Front half of the housing for a drone's stabilised camera. It holds the lens and, together with the back half, grips the two supports on which the camera tilts.

Datum: the camera's turning centre, x right, y toward the view, z up.

- The back half meets it at y = 0. Four M2 screws come from behind at x = ±13, z = ±11.6 mm and reach y = 5.5.
- Left support: a motor bell, 20 mm across, on the x axis, with its end face at x = -15.5.
- Right support: a bearing, 7 mm across, from x = 17.5 to 20.
- The fork's ears start at x = -20.6 on the left and, round the support, at x = 20.3 on the right.
- Lens unit, 32 g: 20 mm across up to y = 19, with a 21.2 mm square collar from y = 7 to 11.8 that must sit level. It goes in from behind.
- The ground is 25.5 mm below the tilt axis, and the camera may look straight down on it.
- Motor peak 21 mN m; 30,000 a year.

The housing ties the lens to the tilt axis, so it must be stiff and carry heat away. I die-cast it in A380 with 1.2 mm walls and 2° of draft.

It is a 40 x 30 mm box, 13 mm deep, which leaves 0.6 mm to the left fork ear and 0.3 mm to the right one. A barrel carries on to y = 19.3 to shield the lens. Its edge is bevelled and sweeps at 22.2 mm from the tilt axis, so it clears the ground by 3.3 mm.

Half of each support's seat is cast into the parting side with 0.3 mm of stock. Both seats are then milled, to 20.04 and 7.04 mm, because they set the tilt axis.

The lens's bore and the four ribs above and below its collar are cast with at least 0.3 mm of stock too. The cast bore widens slightly toward the inside, so the core draws out. Both are then milled from behind, to 20.04 mm in the bore and 21.24 mm between the ribs. The ribs stand 0.02 mm off the collar's flats, which limits its turn to about 0.2° at nominal size. Casting alone holds only about ±0.1 mm here: ribs cast to size could come out 0.06 mm too tight for the collar or let it turn 0.6°, and a bore cast to size could be 0.06 mm too tight for the lens. Corner bosses are tapped M2, 6.5 mm deep.

The model, in build123d:

```python
"""Camera front."""

import math
from functools import cache
from build123d import *

SIDES = (1, -1)
DRAFT = 0.6  # peg's default, not used here: walls and bosses take CAST_DRAFT
GLUE_GAP = 0.04
G_MOTOR_D = 20
G_MOTOR_H = 10
G_BEARING_D = 7
G_BEARING_H = 2.5
YAW_BACK, ROLL_BACK, PITCH_BACK = 43, 38.3, 25.5  # each motor's back face from the origin
CAST_WALL = 1.2
CAST_DRAFT = 2
SEAT_STOCK = 0.3
SEAT_RELIEF = 1.1
CAMERA_HALF = 20
CAMERA_HALF_H = 15
CAMERA_FRONT = 13
BARREL_D = 23.4
BARREL_STEP = 15.5
BARREL_END = 19.3
LENS_D = 20
CAMERA_SCREWS = [(s * 13, t * 11.6) for s in SIDES for t in SIDES]
LENS_COLLAR = 21.2


def outline(points, inset=0.0):
    """A flat face through (x, y) or (x, y, corner radius), its sides moved in by the inset."""
    corners = [Vector(*p[:2]) for p in points]
    sense = math.copysign(1, sum(a.cross(b).Z for a, b in zip(corners, corners[1:] + corners[:1])))
    ends, arcs = [], []
    for k, corner in enumerate(corners):
        u, v = (corner - corners[k - 1]).normalized(), (corners[(k + 1) % len(corners)] - corner).normalized()
        turn = math.atan2(u.cross(v).Z, u.dot(v))
        corner += Vector(0, 0, sense).cross(u + v).normalized() * (inset / math.cos(turn / 2))
        r = max(points[k][2] - inset * sense * math.copysign(1, turn), 0.05) if len(points[k]) > 2 else 0
        leg = r * math.tan(abs(turn) / 2)
        ends.append((corner - u * leg, corner + v * leg))
        arcs.append([Edge.make_tangent_arc(corner - u * leg, u, corner + v * leg)] if r else [])
    return Face(Wire([e for k in range(len(points)) for e in (*arcs[k], Edge.make_line(ends[k][1], ends[(k + 1) % len(points)][0]))]))


def oblong(x0, x1, y0, y1, r=0):
    return [(x, y, r) if r else (x, y) for x, y in ((x0, y0), (x1, y0), (x1, y1), (x0, y1))]


def prism(points, a, b, draft=0.0, axis="Z", inset=0.0):
    """The outline at a on the axis, drawn out to b and narrowing by the draft. Its coordinates: x, y on Z; x, z on Y; y, z on X."""
    plane, way = {"Z": (Plane.XY, 1), "Y": (Plane.XZ, -1), "X": (Plane.YZ, 1)}[axis]
    first = plane.offset(way * a) * outline(points, inset)
    if not draft:
        return Solid.extrude(first, plane.z_dir * way * (b - a))
    last = plane.offset(way * b) * outline(points, inset + abs(b - a) * math.tan(math.radians(draft)))
    return Solid.make_loft([first.outer_wire(), last.outer_wire()], True)


def peg(at, d, a, b, draft=DRAFT, axis="Z"):
    """A round boss or hole, d across at a, that narrows by the draft toward b (a negative draft widens it)."""
    origin, way = {"Z": ((*at, a), (0, 0, 1)), "Y": ((at[0], a, at[1]), (0, 1, 0)), "X": ((a, *at), (1, 0, 0))}[axis]
    plane, high = Plane(origin, z_dir=Vector(way) * (b - a)), abs(b - a)
    return Solid.make_cone(d / 2, d / 2 - high * math.tan(math.radians(draft)), high, plane) if draft else Solid.make_cylinder(d / 2, high, plane)


def turned(profile):
    """The profile (r, z) or (r, z, corner radius), revolved about z."""
    return Solid.revolve(Plane.XZ * outline(profile), 360, Axis.Z)


IDLER_TIP = CAMERA_HALF - G_BEARING_H
AHEAD = Rot(-90, 0, 0)
LEFTWARD = Rot(0, -90, 0)


def motor_seat(mouth, shoulder, cast):
    """The profile of a motor's seat, from beyond its mouth to its shoulder; as cast it has stock for the mill."""
    way, r = math.copysign(1, shoulder - mouth), (G_MOTOR_D + GLUE_GAP) / 2
    bore, relief = r - SEAT_STOCK * cast, shoulder - way * SEAT_RELIEF
    return [(bore, mouth), (bore, relief), (r + 0.1, relief), (r + 0.1, shoulder), (r - 0.7, shoulder)]


YAW_BELL, ROLL_BELL, PITCH_BELL = (back - G_MOTOR_H for back in (YAW_BACK, ROLL_BACK, PITCH_BACK))  # each bell's end face from the origin


def camera_box(inset, a, b):
    """A camera shell's outer body, or with an inset its room, from the parting at a to its face at b."""
    with BuildPart() as box:
        add(prism(oblong(-CAMERA_HALF, CAMERA_HALF, -CAMERA_HALF_H, CAMERA_HALF_H, 5), a, b, CAST_DRAFT, "Y", inset))
        chamfer(box.faces().sort_by(Axis.Y)[-1 if b > a else 0].edges(), 1.6 - inset / 2)
    return box.part


IDLER_BOSS_X, CAMERA_TAP = IDLER_TIP - 1.2, 6.5


def camera_shell(end, cast):
    """Half of the camera's housing, which grips the pitch motor's bell on the left and the idler bearing on the right."""
    way, seat = math.copysign(1, end), motor_seat(CAMERA_HALF + 1, PITCH_BELL, cast)
    with BuildPart() as shell:
        add(camera_box(0, 0, end))
        add(camera_box(CAST_WALL, -way / 2, end - way * CAST_WALL), mode=Mode.SUBTRACT)
        seats = [prism(oblong(-CAMERA_HALF - 1, 1.8 - PITCH_BELL, -CAMERA_HALF_H, CAMERA_HALF_H), way * (abs(end) - 0.6), 0, CAST_DRAFT, "Y"),
                 prism(oblong(IDLER_BOSS_X - 0.5, CAMERA_HALF + 1, -5.5, 5.5), way * (abs(end) - 0.6), 0, CAST_DRAFT, "Y"),
                 *(prism(oblong(x - 2.2, x + 2.2, *sorted((z - math.copysign(2.2, z), 2 * z)), 2), 0, end, -CAST_DRAFT, "Y") for x, z in CAMERA_SCREWS)]
        add([boss & camera_box(CAST_WALL / 2, 0, end - way * CAST_WALL / 2) for boss in seats])
        add([LEFTWARD * turned([(0, seat[0][1]), *seat, (seat[-1][0], 12), (0, 12)]), peg((0, 0), G_BEARING_D + GLUE_GAP - 2 * SEAT_STOCK * cast, 12, 30, 0, "X")], mode=Mode.SUBTRACT)
    return shell.part


@cache
def make_camera_front(cast=False):
    r, flat = BARREL_D / 2, LENS_COLLAR / 2 + 0.02
    with BuildPart() as shell:
        add(camera_shell(CAMERA_FRONT, cast))
        add(AHEAD * turned([(0, CAMERA_FRONT - 0.5), (r + 0.9, CAMERA_FRONT - 0.5), (r + 0.75, BARREL_STEP), (r + 0.15, BARREL_STEP), (r, BARREL_END - 0.8), (r - 0.8, BARREL_END), (0, BARREL_END)]))
        # The collar's ribs are cast with stock, and 0.12 more at their feet for the draft; the lens's bore is cast tapered and milled straight
        add([prism(oblong(s * 6 - 0.8, s * 6 + 0.8, *sorted((t * (flat - SEAT_STOCK - 0.12), t * (CAMERA_HALF_H - 1)))), CAMERA_FRONT - CAST_WALL + 0.1, 5, 1, "Y") for s in SIDES for t in SIDES])
        add(peg((0, 0), LENS_D + GLUE_GAP - 2 * SEAT_STOCK * cast, CAMERA_FRONT - 3, BARREL_END, 1.5 * cast, "Y"), mode=Mode.SUBTRACT)
        if not cast:
            add(prism(oblong(-7, 7, -flat, flat), 4, CAMERA_FRONT - CAST_WALL, axis="Y"), mode=Mode.SUBTRACT)  # mills the ribs
            add([peg(at, 2, 0, CAMERA_TAP, 0, "Y") for at in CAMERA_SCREWS], mode=Mode.SUBTRACT)  # M2
            add([peg(at, 1.6, 5, CAMERA_TAP + 2, 0, "Y") for at in CAMERA_SCREWS], mode=Mode.SUBTRACT)
    return shell.part


result = make_camera_front()
```
